Add-on equipment plugs into three round connectors sunk below a robot's deck. This part holds them and keeps dust and dropped screws out of the electronics underneath.

Datum: the underside of the 6 mm deck, middle of its opening, x forward. The opening is 65 × 101. A 6 mm lid, 64 × 100, lies in it flush with the deck and rests on your part, with M4 screws at x = ±24. The deck has M4 threads at 56 × 113.

The connectors are M12 types with an M16 panel thread. Put them in a row across the robot, 30 apart, with nuts 19 across flats on top. They rise 10 mm from the panel's underside.

Cross-bars leave 41 mm behind and 69 ahead. From 8 mm down, rails leave 57 to each side. A magazine may stand on the lid; its share is about 30 N. 200 a year.

It is a closed cup with a flange. The flange, 76 × 126 and 3 thick, lies against the deck's underside. It reaches past the opening on all sides, so it carries the lid as well as the cup.

Inside, the cup is 32 × 92 and 20 deep. That passes a socket spanner round a nut 22 mm across its corners, and leaves 13 mm above the connectors. Outside it is 98 across the robot, clear of the rails. The floor is 3 mm, with three 16.2 mm holes.

Three millimetres won't hold a screw for the lid, so a boss 12 deep runs out on each side of the cup. Each takes a heat-set M4 insert in a 5 mm hole.

Cup, flange and bosses in one piece would mean a mould, or much milling. At 200 a year I have it laser-sintered in nylon, which needs no tool and stands the heat of setting the inserts.

The part in CadQuery (millimetres):

```python
"""Socket well. A closed cup under the deck; its flange carries the lid."""

import cadquery as cq

CLEAR = {3: 3.4, 4: 4.5, 5: 5.5, 6: 6.6}  # clearance holes
INSERT_HOLE = {3: 4, 4: 5}  # for heat-set inserts
WELL = (32, 92, 20)
WELL_T = 3
WELL_FLANGE = (76, 126)
WELL_PITCH = 30
WELL_SCREWS = (56, 113)
WELL_HOLE = 16.2
LID_SCREWS = 48

length, width, deep = WELL
flange = cq.Workplane("XY").rect(*WELL_FLANGE).extrude(-WELL_T).edges("|Z").fillet(6)
cup = (
    cq.Workplane("XY")
    .rect(length + 2 * WELL_T, width + 2 * WELL_T)
    .extrude(-deep - WELL_T)
    .edges("|Z")
    .fillet(6 + WELL_T)
)
# bosses for the lid's inserts
bosses = cq.Workplane("XY").slot2D(LID_SCREWS + 12, 12).extrude(-12)
cavity = cq.Workplane("XY").rect(length, width).extrude(-deep).edges("|Z").fillet(6)

well = (
    flange.union(cup)
    .union(bosses)
    .cut(cavity)
    .rarray(LID_SCREWS, 1, 2, 1)
    .hole(INSERT_HOLE[4], 9)
    .rarray(*WELL_SCREWS, 2, 2)
    .hole(CLEAR[4])
    .rarray(1, WELL_PITCH, 1, 3)
    .hole(WELL_HOLE)  # M12 sockets with an M16 thread
)

result = well
```
